- Carries the light of two white lamps out through the nose of a small camera drone, and takes knocks there.
- Datum: x forward from the craft's middle, y to the left, z up from the joint between lower shell and canopy.
- The canopy's skirt is 1 mm thick. Its outside is an arc of 36.7 mm radius about x 40.8, running on straight beyond y ±24.5 and leaning in 1° upward. Along the tops of the openings the canopy's sculpted back (BACK in the program) takes the skin up to 0.5 mm further in.
- An opening each side runs from y 7.8 to 26.3 at z 0. Its top slopes from z 2.1 at the inner end to z 5.2 at the outer. The light must leave flush with the skin.
- The lower shell offers two pegs, 1.6 mm across, at x 71.8, y ±9, from z 0 to 2.7. The canopy comes down last.
- The lamp board fills x up to 68.2 within y ±18.5.
- 50,000 a year.

Two clear windows must sit flush in a skirt and survive knocks, so I mould them in polycarbonate. Joined as one piece, they need one tool and can't be swapped left for right.

The link is a band behind the skirt, 1.5 mm high and 1.1 mm thick, starting 1.25 mm in from the outer skin. That leaves 0.25 mm behind the 1 mm skirt. The windows reach 2.35 mm deep at the joint, so they pass through the skirt and meet the band over its full thickness. Each is 0.06 mm smaller than its opening all round.

Two ears on the band drop over the pegs. Their holes are 1.7 mm, with a lead-in below, so the lens stays put while the canopy is lowered and then traps it. The holes draw downward and all other faces upward, without slides. The gate sits at the end of the band, where the skirt hides it.

The model, in CadQuery:

```python
"""Nose lens. Here z counts up from the craft's feet: the joint, z 0 in the brief, lies at SEAM."""

import math
import cadquery as cq

DRAFT = 1
SEAM = 30
CREST = 60
SHOULDER = 34  # half width
TIP, TIP_R = 90.2, 36.7  # the nose's corner in plan, and its radius
LEAN = math.atan2(TIP - 59.6, SHOULDER)  # of the nose's sides, from the y axis
STATIONS = (0, 6, 12, 18, 23, 28, 33, 39)
BACK = [(81.5, 22, (24, 24.1, 24.6, 25.8, 27.5, 30, 33, 35.5)),
        (77.5, 23, (32, 32.1, 32.5, 33.3, 34.5, 36.3, 38.5, 39.5)),
        (74.5, 22, (37.5, 37.5, 37.4, 37.4, 38.2, 40, 41.2, 41.2)),
        (70, 20, (42.6, 42.4, 41.7, 40.5, 41, 43, 43.5, 42.5)),
        (63, 17, (47.6, 47.3, 46.1, 43.8, 43.6, 45.8, 45.6, 43.7)),
        (54, 13, (51.8, 51.4, 49.8, 46.8, 46, 47.9, 47.1, 44.5)),
        (42, 8, (55, 54.5, 52.6, 49.2, 47.6, 48.9, 47.8, 44.7)),
        (28, 3, (56.8, 56.2, 54, 50, 47.4, 47.6, 46.5, 43.5)),
        (12, 0, (57.4, 56.7, 54, 49.5, 46.2, 44, 42, 39.5)),
        (-4, 0, (57.2, 56.4, 53.8, 49.8, 46, 42.8, 40, 37)),
        (-20, 0, (56, 55.3, 53.4, 50.6, 48, 45.4, 42.8, 39.5)),
        (-34, -2, (53.6, 53.1, 51.9, 50.2, 48.9, 47.8, 46.4, 43.5)),
        (-46, -6, (50.2, 49.9, 49.2, 48.4, 47.9, 47.5, 46.8, 44.5)),
        (-57, -11, (45.9, 45.7, 45.3, 45, 45, 45.1, 45.1, 43.8)),
        (-66, -15, (40.8, 40.7, 40.6, 40.8, 41.2, 41.9, 42.5, 42.2)),
        (-72, -18, (36, 36, 36.2, 36.7, 37.5, 38.6, 39.9, 40.4)),
        (-75.5, -19, (32.4, 32.5, 32.9, 33.6, 34.7, 36.3, 38.1, 39)),
        (-81, -20, (26, 26.2, 26.8, 27.9, 29.5, 31.8, 34.2, 36))]
NOSE_LIGHT = [(7.6, SEAM - 1), (26.4, SEAM - 1), (25.8, 35.2), (8.2, 32.1)]  # y, z
NOSE_BAND = (1.25, 2.35, 1.5)  # from, to behind the skin, and height
NOSE_PEG, NOSE_PEG_D = (71.8, 9), 1.6  # two pegs locate the lens by its ears


def outline(z, inset):
    """The nose's plan at height z, drawn in by inset and closed off at x 50."""
    tip, r = TIP - inset / math.cos(LEAN), TIP_R - inset
    reach = r * math.tan(LEAN)
    x, y = tip - reach * math.sin(LEAN), reach * math.cos(LEAN)
    half = (tip - 50) / math.tan(LEAN)
    return (
        cq.Workplane("XY", origin=(0, 0, z))
        .moveTo(50, -half)
        .lineTo(x, -y)
        .threePointArc((tip - r * (1 / math.cos(LEAN) - 1), 0), (x, y))
        .lineTo(50, half)
        .close()
        .val()
    )


def prism(z0, z1, inset=0, draft=DRAFT):
    """The nose's plan at z0, leaning in by its draft toward z1."""
    lean = (z1 - z0) * math.tan(math.radians(draft))
    return cq.Workplane(obj=cq.Solid.makeLoft([outline(z0, inset), outline(z1, inset + lean)], True))


def fair(points, share):
    """The point so far along the smooth curve that a row of points leads."""
    points = [points[0], *(p + (p * 2 - a - b) / 6 for a, p, b in zip(points, points[1:], points[2:])), points[-1]]
    points = [points[0] * 2 - points[1], *points, points[-1] * 2 - points[-2]]
    k = min(int(share * (len(points) - 3)), len(points) - 4)
    t = share * (len(points) - 3) - k
    weights = ((1 - t) ** 3, 3 * t ** 3 - 6 * t * t + 4, 3 * (t + t * t - t ** 3) + 1, t ** 3)
    return sum((p * (w / 6) for p, w in zip(points[k:], weights)), cq.Vector())


def back_grid(across=28, along=51):
    """Points of the sculpted back."""
    rows = [[(x - sweep * (y / STATIONS[-1]) ** 2, y, z) for y, z in zip(STATIONS, heights)] for x, sweep, heights in BACK]
    rows = [[cq.Vector(x, -y, z) for x, y, z in row[:0:-1]] + [cq.Vector(*p) for p in row] for row in rows]
    columns = [[fair(row, i / across) for row in rows] for i in range(across + 1)]
    return [[fair(column, j / along) for column in columns] for j in range(along + 1)]


def under_back():
    """All that lies under the sculpted back."""
    face = cq.Face.makeSplineApprox(back_grid(), tol=0.005, minDeg=3, maxDeg=3)
    return cq.Workplane(obj=cq.Solid.extrudeLinear(face, cq.Vector(0, 0, -70)))


near, far, high = NOSE_BAND
(x, y), r = NOSE_PEG, NOSE_PEG_D / 2 + 0.05

lights = (
    cq.Workplane("YZ", origin=(64, 0, 0))
    .polyline(NOSE_LIGHT)
    .close()
    .offset2D(-0.06, "intersection")
    .extrude(18)
    .mirror("XZ", union=True)
)

# the band behind the skirt
band = prism(SEAM, SEAM + high, near).intersect(
    cq.Workplane("XY", origin=(72, 0, SEAM - 1)).box(20, 56, CREST - SEAM + 1, centered=(True, True, False))
)

ears = (
    cq.Workplane("XY", origin=(x + 2, y, SEAM))
    .box(8, 4, high, centered=(True, True, False))
    .edges("|Z")
    .fillet(1.9)
    .intersect(prism(SEAM, SEAM + high, near + 0.5))
    .mirror("XZ", union=True)
)

pegs = (
    cq.Workplane("XZ", origin=(x, y, 0))
    .polyline([(0, SEAM), (r + 0.25, SEAM), (r, SEAM + 0.3), (r, SEAM + high), (0, SEAM + high)])
    .close()
    .revolve(360, (0, 0, 0), (0, 1, 0))
    .mirror("XZ", union=True)
)

result = (
    prism(SEAM, CREST)
    .intersect(under_back())
    .intersect(lights)
    .union(band)
    .cut(prism(SEAM - 1, SEAM + 8, far, -DRAFT))
    .union(ears)
    .cut(pegs)
)
```
